The tail of a dinosaur figure swings about an upright shaft. This part lets a drive link turn the tail and forms the upper tie between shaft and tail.

Datum: the shaft's axis with the tail straight; x left, y to the rear.
- Shaft: 35 mm diameter.
- Tail flange: an upright plate 200 mm wide, front face at y = 110.
- Link pin: M12 at x = 170, y = −170, 240 mm from the axis. The link's spacer bears on this part's underside.
- Bolt ends hang 13 mm above that underside, at x = ±58.5, y = 0, and do not swing with the tail.
- Loads: 1.8 kN from the link, square to the lever; 8 kN pull between flange and shaft from the tail's weight and a person hanging on it.
- Swing ±16°. 30 a year.

All three connections lie at one height, so one flat plate serves as lever and tie. It is laser-cut from 8 mm S235, which passes 5 mm under the bolt ends.

The arm tapers from about 70 mm beside the shaft to about 38 mm at the pin, following the moment. Near the shaft, 1.8 kN × 0.215 m / 6,530 mm³ = 59 MPa.

Toward the tail the plate widens to 96 mm, which gives a long weld on the flange. The 8 kN pull spreads over some 80 × 8 mm there, about 12 MPa. The link's moment crosses the same section to turn the tail, and bends it in its plane: 1.8 kN × 0.24 m / 8,530 mm³ = 51 MPa. Together that is about 63 MPa, against a yield strength of 235 MPa.

The shaft's hole is 35.4 mm, so the shaft slides in before welding. The pin's is 12.2 mm. The inner corner between arm and tie has a 30 mm radius, because both loads turn there.

The model, in FreeCAD:

```python
"""Tail lever."""

import FreeCAD as App
import Part
from FreeCAD import Vector

Z = Vector(0, 0, 1)

LEVER_T = 8

TAIL_LEVER_WAY = Vector(1, -1, 0).normalize()
FLANGE_Y = 110
lever = 240
TAIL_PIN = TAIL_LEVER_WAY * lever

# A laser-cut plate. outline: (u, v) or (u, v, corner radius); holes: (u, v, diameter).
outline = [
    (48, FLANGE_Y),
    (-48, FLANGE_Y),
    (-36, -16, 25),
    (TAIL_PIN.x + 1, TAIL_PIN.y - 26, 15),
    (TAIL_PIN.x + 26, TAIL_PIN.y - 1, 15),
    (42, 10, 30),
]
holes = [(0, 0, 35.4), (TAIL_PIN.x, TAIL_PIN.y, 12.2)]

points = [Vector(p[0], p[1], 0) for p in outline]
piece = Part.Face(Part.makePolygon(points + points[:1])).extrude(Z * LEVER_T)

for u, v, *radius in outline:
    middle = Vector(u, v, LEVER_T / 2)
    corner = [e for e in piece.Edges if e.CenterOfMass.distanceToPoint(middle) < 0.001]
    piece = piece.makeFillet(radius[0] if radius else 2, corner)

for u, v, d in holes:
    piece = piece.cut(Part.makeCylinder(d / 2, LEVER_T + 2, Vector(u, v, -1)))

result = piece
Part.show(result)
```
